Design the piece that holds two M12 weld nuts under the sheet-steel roof of a hoist's frame, where the more lightly loaded of two hanging straps is bolted on. The bolts come from above, 50 mm to each side of the frame's centre line, through 13 mm holes in the 3.04 mm roof; each nut is 19 mm across flats and 8.6 mm high, with a centring collar of 14.7 mm diameter and 1.4 mm length. The roof is flat for 155.5 mm between its side bends, and the motor's round body, of 76.5 mm radius, comes within 9.5 mm of it on the centre line. At 1000 kg this strap carries up to 2.3 kN of the load, shared by both bolts. Yearly need: 30,000, for dusty and wet workshops.

The motor decides the shape. With 9.5 mm between roof and motor on the centre line, a folded section with deep flanges would hit it, so this is a flat bar. At 4.76 mm thick it leaves 4.7 mm free. The nuts hang lower, but at 50 mm to each side the round motor has already fallen away.

The bar is 154 mm long, which nearly fills the flat of the roof and stops short of both bends. It thus carries the bolts' pull out toward the frame's sides, and together with the roof gives 7.8 mm of steel at the bolts. It is 35 mm wide.

Two 14.8 mm holes, 100 mm apart, take the nuts' 14.7 mm collars, so each nut is centred before it is welded.

Mild steel S235 welds readily to both nuts and roof. Outline and holes are blanked and pierced in one stroke, and the bar is powder coated with the welded frame.

CAD program (FreeCAD, mm):

```python
"""Nut bar. Flat, to pass over the motor; it carries the nuts of the lightly loaded strap"""

import FreeCAD as App
import Part
from FreeCAD import Vector

STRAP_WIDTH = 35
STRAP_BOLT_Y = 50
NUT_BAR = (STRAP_WIDTH, 154, 4.76)
STRAP_HOLES = [(0, -STRAP_BOLT_Y), (0, STRAP_BOLT_Y)]
WELD_HOLE_D = 14.8
CORNER_RADIUS = 4

width, length, thickness = NUT_BAR

bar = Part.makeBox(width, length, thickness, Vector(-width / 2, -length / 2, 0))
upright = [e for e in bar.Edges if abs(e.BoundBox.ZLength - thickness) < 0.01]
bar = bar.makeFillet(CORNER_RADIUS, upright)

for x, y in STRAP_HOLES:
    bar = bar.cut(Part.makeCylinder(WELD_HOLE_D / 2, thickness + 2, Vector(x, y, -1)))

result = bar
Part.show(result)
```
